A corrugated hose hangs in a loop from a clamp on a robot's wrist. It needs a liner between itself and the clamp.

- Hose: 64 mm outside. Its grooves go down to 60 mm and take a rib 2.4 mm wide.
- Clamp: bore 84 mm, 40 mm wide. The surface under it lies 68 mm from the hose's middle.
- The liner must go on and come off with the hose in place, its plugs fitted.
- The hose must not slide through the liner, nor the liner through the clamp.
- A 6 mm screw tip in the clamp stands 2 mm deep in the liner and stops it from turning.
- The hose swings where it leaves the clamp, and should be supported well beyond the clamp's edges.
- One such clamp on each arm, 100 arms a year.

A closed ring would have to be threaded over the plugs, so the liner is two equal half shells laid round the hose. Each is turned from 6061 as a full ring in two chuckings, then milled down to its half.

Inside, the bore is 64 mm, with a rib at mid-length that is 2.4 mm wide and narrows it to 60 mm. It sits in one groove of the hose and stops it from sliding.

Outside, the 84 mm seat is 40.4 mm long, 0.4 mm more than the clamp. On each side a collar of 106 mm diameter and 14 mm width keeps the liner in place, 15 mm clear of the surface below. A smaller step of 94 mm follows, 8 mm long. The whole is 84.4 mm long and reaches 22 mm past each edge of the clamp. With only a 0.5 mm chamfer at the mouths of the bore, the swinging hose would chafe on that edge, so both mouths are rounded to a radius of 6 mm. This still leaves 16 mm of full bore past each edge of the clamp.

A 6.1 mm hole, 2 mm deep at its edge, takes the clamp's screw tip.

The model, in build123d:

```python
"""Hose sleeve."""

import math
from dataclasses import dataclass
from functools import cache
from itertools import accumulate
from build123d import *

LEAD = 0.5
SEAL_LEAD = (3, 6)  # DIN 3760: the cone that leads a shaft into a lip, on the radius and along it
PITCH = {3: 0.5, 4: 0.7, 5: 0.8, 6: 1, 8: 1.25, 10: 1.5, 12: 1.75, 16: 2, 20: 2.5}
POINT = 0.5 / math.tan(math.radians(59))  # a drill's point, in diameters
WAYS = {s + a: Vector(*(float(s + "1") * (a == b) for b in "XYZ")) for a in "XYZ" for s in "+-"}
PLANES = {"X": Plane.YZ, "Y": Plane.ZX, "Z": Plane.XY}  # outlines across an axis are given in (y, z), (z, x) and (x, y)


def polar(r, angle, u=0, v=0):
    return u + r * math.cos(math.radians(angle)), v + r * math.sin(math.radians(angle))


def spot(way, level, u=0, v=0):
    """The point at that level along the axis of way, and at (u, v) across it."""
    return PLANES[way[-1]].from_local_coords((u, v, level))


def facing(way, level, centre=(0, 0), turn=0):
    """Where a round piece stands with its z along way; turn is the bearing of its x in the outline's plane."""
    return Plane(spot(way, level, *centre), spot(way, 0, *polar(1, turn)), WAYS[way]).location


def spun(profile, axis="Z", centre=(0, 0)):
    """A body of revolution from corners (radius, level) or (radius, level, fillet)."""
    with BuildPart() as p:
        with BuildSketch(Plane.XZ) as half:
            with BuildLine():
                Polyline([c[:2] for c in profile], close=True)
            make_face()
            for r, z, round_ in (c for c in profile if len(c) == 3):
                fillet(half.vertices().sort_by_distance((r, z, 0))[0], round_)
        revolve(axis=Axis.Z)
    return facing("+" + axis, 0, centre) * p.part


def stepped(steps, side=1, track=None, cone=SEAL_LEAD):
    """Corners of a turned outline from (diameter, length) steps, with a lead-in on every outside edge; side -1 is a bore, and a seal runs on the diameter track."""
    ends, out = [0, *accumulate(length for _, length in steps)], []
    for k, (d, _) in enumerate(steps):
        deep, long = cone if d == track else (LEAD, LEAD)
        for z, other, inward in ((ends[k], k - 1, 1), (ends[k + 1], k + 1, -1)):
            proud = d and (not 0 <= other < len(steps) or side * (d - steps[other][0]) > 2 * deep)
            out += [(d / 2 - side * deep, z), (d / 2, z + inward * long)][::inward] if proud else [(d / 2, z)]
    return out


@dataclass
class Turned:
    """A turned blank along z from 0: steps (diameter, length) outside and in the bore."""
    outer: list
    inner: list = None
    track: float = None  # the diameter on which a seal runs
    cone: tuple = SEAL_LEAD
    mouth: float = 0  # radius of the round at both ends of the bore, in place of the lead-in

    @property
    def length(self):
        return sum(length for _, length in self.outer)

    @property
    def outline(self):
        return stepped(self.outer, track=self.track, cone=self.cone)

    def solid(self):
        bore = stepped(self.inner or [(0, self.length)], -1)
        if self.mouth:
            bore = [(self.inner[0][0] / 2, 0, self.mouth), *bore[2:-2], (self.inner[-1][0] / 2, self.length, self.mouth)]
        return spun(self.outline + bore[::-1])


@dataclass
class Holes:
    """Holes whose mouths look along way. thread: the tapped length; kind: drill, ream or flat (a counterbore)."""
    name: str
    way: str
    level: float
    points: list
    d: float
    depth: float
    thread: float = 0
    kind: str = "drill"
    fine: float = 0
    run_out: float = 2  # what a reamer leaves of the depth

    @property
    def pitch(self):
        return self.fine or PITCH[self.d]

    @property
    def core(self):
        return round(self.d - self.pitch + 0.01, 1) if self.thread else self.d - 0.2 * (self.kind == "ream")

    def solid(self):
        r, full = self.core / 2, self.thread or (self.depth - self.run_out) * (self.kind == "ream")
        mouth = [(self.d / 2, 0), (self.d / 2, -full), *[(r, -full)] * (full < self.depth)] if full else [(r, 0)]
        hole = spun([(0, 0), *mouth, (r, -self.depth), (0, -self.depth - POINT * self.core * (self.kind != "flat"))])
        return [facing(self.way, self.level, p) * hole for p in self.points]


def machine(cuts):
    """Takes the features off the part that is being built: the faces and seats, then the holes."""
    seats, holes = [cut.solid() for cut in cuts if not isinstance(cut, Holes)], [hole for cut in cuts if isinstance(cut, Holes) for hole in cut.solid()]
    for tools in filter(None, (seats, holes)):
        add(tools, mode=Mode.SUBTRACT)


HOSE = 64
CLAMP_BORE = 84
CLAMP_WIDE = 40
SHELL_SUNK = 2
HOSE_RIB = (HOSE - 4, 2.4)  # bore and width of the rib that sits in a groove of the corrugated hose
HOSE_MOUTH = 6  # the hose swings over this round
HOSE_SLEEVE = Turned([(94, 8), (106, 14), (CLAMP_BORE, CLAMP_WIDE + 0.4), (106, 14), (94, 8)], [(HOSE, 41), HOSE_RIB, (HOSE, 41)], mouth=HOSE_MOUTH)


def half_shell_cuts(blank):
    return [Holes("seat of the set screw", "+X", CLAMP_BORE / 2, [(0, blank.length / 2)], 6.1, SHELL_SUNK)]


def half_shell(blank):
    with BuildPart() as p:
        add(blank.solid())
        split(bisect_by=Plane.YZ)
        machine(half_shell_cuts(blank))
    return p.part


@cache
def make_hose_sleeve():
    return half_shell(HOSE_SLEEVE)


result = make_hose_sleeve()
```
